A small gearmotor turns the door of a delivery robot through a toothed plastic sector. Design the gear on the motor's shaft.

- Ratio: 10 to 1. The sector belongs to a wheel of 180 teeth, module 1.5, pressure angle 20°. The centres are 148.5 mm apart, with 0.3 mm of backlash in all.
- The sector's teeth are 8 mm wide and begin 0.5 mm above the step on the shaft.
- Shaft: 5.94 mm across, with one flat that leaves 5.44 mm, over 8.1 mm above that step. A 9 mm washer is screwed against the shaft's end and must not clamp the gear.
- To remove the motor, the gear passes down through a 34 mm hole.
- Peak torque on this gear is 0.6 N·m in both directions, at 66 rpm.
- It runs dry indoors, in short strokes.
- We build 2,000 robots a year, with one in each.

The ratio gives 18 teeth, just enough to avoid undercut at 20°. The tip diameter is 15 × 2 = 30 mm, so the gear passes the hole with 2 mm all round.

The bore decides the material. It's a D of 6 mm, 5.5 across the flat, which is 3.3 mm wide. Torque presses on half of that width, about 1.1 mm from the middle: 600 / 1.1 = 545 N. The pressure peaks near 80 MPa. That would mark acetal in time, but steel bears it easily, and steel runs well dry against a plastic sector.

Teeth and D-bore are one straight profile with no undercut along the axis. So I press and sinter the part, which makes both in one stroke with no cutting of teeth or broaching. At 2,000 a year that pays for the die.

The gear is 8 mm thick. That leaves 0.1 mm under the washer and 7.5 mm of tooth contact. Each tooth is thinned by half of the backlash.

CAD program (FreeCAD, mm):

```python
"""Door pinion."""

import math
import FreeCAD as App
import Part
from FreeCAD import Vector


def polar(r, bearing, z=0):
    """The point at that radius and bearing."""
    return Vector(r * math.sin(math.radians(bearing)), -r * math.cos(math.radians(bearing)), z)


MODULE = 1.5
PINION_TEETH = 18
BACKLASH = 0.3
FACE_W = 8
MOTOR_SHAFT = 6
MOTOR_FLAT = 5.5


def tooth_edges(teeth, bearings):
    """Involute teeth of 20 degrees at those bearings, from the middle of the gap before to that behind."""
    pitch_r, step = MODULE * teeth / 2, 180 / teeth
    base_r, root_r, tip_r = pitch_r * math.cos(math.radians(20)), pitch_r - 1.25 * MODULE, pitch_r + MODULE

    def half_width(r):
        involute = [math.tan(a) - a for a in (math.radians(20), math.acos(min(base_r / r, 1)))]
        return math.degrees((math.pi * MODULE - BACKLASH) / 4 / pitch_r + involute[0] - involute[1])

    flank = (root_r, base_r, pitch_r, tip_r)
    outline = []
    for b in bearings:
        p = [polar(r, b - half_width(r)) for r in flank]
        q = [polar(r, b + half_width(r)) for r in flank]
        outline += [
            Part.LineSegment(polar(root_r, b - step), p[0]),
            Part.LineSegment(p[0], p[1]),
            Part.Arc(p[1], p[2], p[3]),
            Part.LineSegment(p[3], q[3]),
            Part.Arc(q[3], q[2], q[1]),
            Part.LineSegment(q[1], q[0]),
            Part.LineSegment(q[0], polar(root_r, b + step)),
        ]
    return [curve.toShape() for curve in outline]


def motor_shaft(length):
    shaft = Part.makeCylinder(MOTOR_SHAFT / 2, length)
    flat = Part.makeBox(MOTOR_SHAFT, MOTOR_SHAFT, length,
                        Vector(MOTOR_FLAT - MOTOR_SHAFT / 2, -MOTOR_SHAFT / 2, 0))
    return shaft.cut(flat)


teeth = tooth_edges(PINION_TEETH, [270 + 360 * k / PINION_TEETH for k in range(PINION_TEETH)])
pinion = Part.Face(Part.Wire(teeth)).extrude(Vector(0, 0, FACE_W))
pinion = pinion.cut(motor_shaft(FACE_W))

result = pinion
Part.show(result)
```
